To turn in a carton's end flap, a gripping tool has a hanging lever at each end that swings 10° outward and back. Measured from its pivot, a 22 mm shaft pressed into the lever, an air cylinder's 8 mm pin acts 92 mm below and 27 mm inboard; the pin moves 16 mm in a straight horizontal line with up to 140 N inward and 190 N outward, in a clevis 21 mm wide. A blade is screwed on 390 mm below by two M4 screws, at 0 and 10 mm inboard, and a suction head stands 51 mm inboard of the pivot, from 329 mm below it downward. The head's 8 mm vacuum hose comes down beside the lever and bends in to the head; about 285 mm below the pivot it crosses the lever's inboard edge, with its outer side 25 mm inboard of the pivot. The tool is thrown about 30 times a minute, so weight counts; 400 levers a year.

The clevis gives the thickness: 20 mm leaves 0.5 mm on each side. I laser-cut the lever from 6061-T6 plate, then finish the shaft's bore and the pin's slot on the mill.

The pin runs straight while the lever turns, so it needs a slot. Over 10° it slides about 3 mm; a slot 24 mm long and 8.1 mm wide gives 8 mm each way.

The lever bulges inboard at the slot, to leave about 10 mm of metal beside it. Below that it tapers from 70 to 22 mm, which keeps it about 35 mm from the suction head and is just wide enough for the blade's two M4 threads. The cylinder's 190 N at 92 mm gives only 45 N at the tip, so the taper costs no useful strength and keeps the lever near 0.95 kg.

The head's vacuum hose sets the inboard edge. If that ran straight from the bulge to the tip, the folded lever would also be 25 mm inboard where the hose crosses, touch it at every stroke and chafe it. So the edge draws in faster from 110 mm below the pivot, reaches 16 mm inboard at 230 mm below, and runs straight down from there. That leaves about 9 mm to the hose, and still 32 mm of width at the lower corner.

CAD program (FreeCAD, mm):

```python
"""Folder."""

import FreeCAD as App
import Part
from FreeCAD import Vector

PITCH = {3: 0.5, 4: 0.7, 5: 0.8, 6: 1, 8: 1.25, 10: 1.5, 12: 1.75, 16: 2, 30: 3.5}  # ISO 261 coarse threads
LEAD = 0.5  # lead-in chamfer of bores, spigots and shafts

FOLDER_PIVOT = (291, -178)
FOLDER_T = 20
FOLDER_TIP = -390
FOLDER_SHAFT = 22
FOLDER_PIN = (264, -270)
BLADE_SCREWS = [(-10, 0), (0, 0)]


def tap(point, way, d, depth):
    """Blind threads, with the core hole two pitches deeper."""
    pitch = PITCH[d]
    thread = Part.makeCylinder(d / 2, depth, point, way)
    core = Part.makeCylinder((d - pitch) / 2, depth + 2 * pitch, point, way)
    return [thread, core]


def bore(point, way, d, depth):
    """Fitting holes, with a lead-in."""
    hole = Part.makeCylinder(d / 2, depth, point, way)
    lead = Part.makeCone(d / 2 + LEAD, d / 2 - LEAD, 2 * LEAD, point, way)
    return [hole, lead]


def slot(x, y, z, length, width, depth):
    """A slot along z, cut towards +y."""
    r = width / 2
    h = length / 2 - r
    a, b = Vector(x - r, y, z - h), Vector(x + r, y, z - h)
    c, d = Vector(x + r, y, z + h), Vector(x - r, y, z + h)
    edges = [
        Part.Arc(a, Vector(x, y, z - h - r), b).toShape(),
        Part.LineSegment(b, c).toShape(),
        Part.Arc(c, Vector(x, y, z + h + r), d).toShape(),
        Part.LineSegment(d, a).toShape(),
    ]
    return Part.Face(Part.Wire(edges)).extrude(Vector(0, depth, 0))


def outline(points, thickness):
    """A plate through points (x, z) or (x, z, radius of the rounded corner), centred on y = 0."""
    corners = [Vector(p[0], -thickness / 2, p[1]) for p in points]
    plate = Part.Face(Part.makePolygon(corners + corners[:1])).extrude(Vector(0, thickness, 0))
    rounded = [p for p in points if len(p) == 3]
    radius = rounded[0][2]
    edges = [e for e in plate.Edges
             if any(e.CenterOfMass.distanceToPoint(Vector(p[0], 0, p[1])) < 0.001 for p in rounded)]
    return plate.makeFillet(radius, edges)


def make_folder():
    """Folds a carton's end flap; +x is outward."""
    pin = (FOLDER_PIN[0] - FOLDER_PIVOT[0], FOLDER_PIN[1] - FOLDER_PIVOT[1])
    folder = outline([(-16, FOLDER_TIP), (6, FOLDER_TIP), (26, -70, 20), (26, 22, 20), (-26, 22, 20),
                      (-44, -70, 20), (-40.5, -110), (-16, -230, 20)], FOLDER_T)  # the last two corners keep the edge off the head's hose
    cuts = bore(Vector(0, -FOLDER_T / 2, 0), Vector(0, 1, 0), FOLDER_SHAFT, FOLDER_T)
    cuts.append(slot(pin[0], -FOLDER_T / 2, pin[1], 24, 8.1, FOLDER_T))
    for x, y in BLADE_SCREWS:
        cuts += tap(Vector(x, y, FOLDER_TIP), Vector(0, 0, 1), 4, 12)
    for c in cuts:
        folder = folder.cut(c)
    return folder


result = make_folder()
Part.show(result)
```
